This is the hinge pin of a rover arm's elbow, one a year. The forearm turns about it through 96 degrees at up to 12 degrees a second.

From the joint's mid-plane outward, each side has:
- a bronze bush in the upper arm, from 14 to 21 mm, with a bore of 11.97 mm once pressed in;
- a 4 mm aluminium cheek of the forearm, from 21.5 to 25.5 mm, with a 12 mm reamed hole.

The cheeks are spaced by stock tube and sheet, so the 51 mm over their outsides can come out up to 0.9 mm wider. The pin must still go in, and may not wander out.

The joint carries 900 N, shared by both sides. Sand and sweat reach it. The team has to take it apart in the field with pliers.

A plain headed pin with a clip does this: it goes in from one side, and the clip comes off with pliers.

The shank is 11.92 mm, which leaves 0.05 mm in the bushes. With 450 N a side, and 6.5 mm from the middle of a cheek to the middle of a bush's body, it bends at 450 × 6.5 / 166 = 18 MPa. Strength is no issue, so I take 303 stainless, which resists rust and turns well.

Between the head and the clip's groove lie 52.0 mm. That clears the widest stack, 51.9 mm, and gives 1 mm of end play on a nominal one.

The head is 20 mm across and 3 mm thick, too wide for the cheek's hole. The groove is 9 mm in diameter, for a standard E-clip, and 3 mm of shank stay beyond the clip to back it. The end is chamfered to find the holes.

The model, in CadQuery:

```python
"""Elbow pin. Its head stands on z = 0, the outside of one cheek, 25.5 mm from the joint's mid-plane; the shank runs toward -z."""

import cadquery as cq

LEAD_IN = 0.5
BUSH_RUN = 0.08
END_FLOAT = 0.4
E_CLIPS = {6: (12, 0.7), 9: (18.5, 1.1), 12: (23, 1.3)}  # DIN 6799 by groove: outside, thickness
FOREARM_TUBE = 35
CHEEK_T = 4
FORK = FOREARM_TUBE + 2 * CHEEK_T
ARM_PIN_D = 12
ELBOW_FLOAT = 1  # the elbow's fork is a stack of stock tube and sheet, so its bushes and this pin have more end room
FORK_GRIP = FORK + ELBOW_FLOAT - END_FLOAT


def clip_groove(d, groove, z, way=1):
    """The corners (radius, z) of a DIN 6799 groove whose flank next to the held part lies at z."""
    far = z + way * (E_CLIPS[groove][1] + 0.05)
    return [(d / 2, z), (groove / 2, z), (groove / 2, far), (d / 2, far)]


d = ARM_PIN_D
play = BUSH_RUN
grip = FORK_GRIP + 2 * CHEEK_T
groove = 9

shank, head_d, end = d - play, round(5 * d / 3), -grip - END_FLOAT - E_CLIPS[groove][1] - 3
pin = (
    cq.Workplane("XZ")
    .polyline([
        (0, 3),
        (head_d / 2 - 1, 3),
        (head_d / 2, 3 - 1),
        (head_d / 2, 0),
        (shank / 2, 0),
        *clip_groove(shank, groove, -grip - END_FLOAT, -1),
        (shank / 2, end + LEAD_IN),
        (shank / 2 - LEAD_IN, end),
        (0, end),
    ])
    .close()
    .revolve(360, (0, 0, 0), (0, 1, 0))
)

result = pin
```
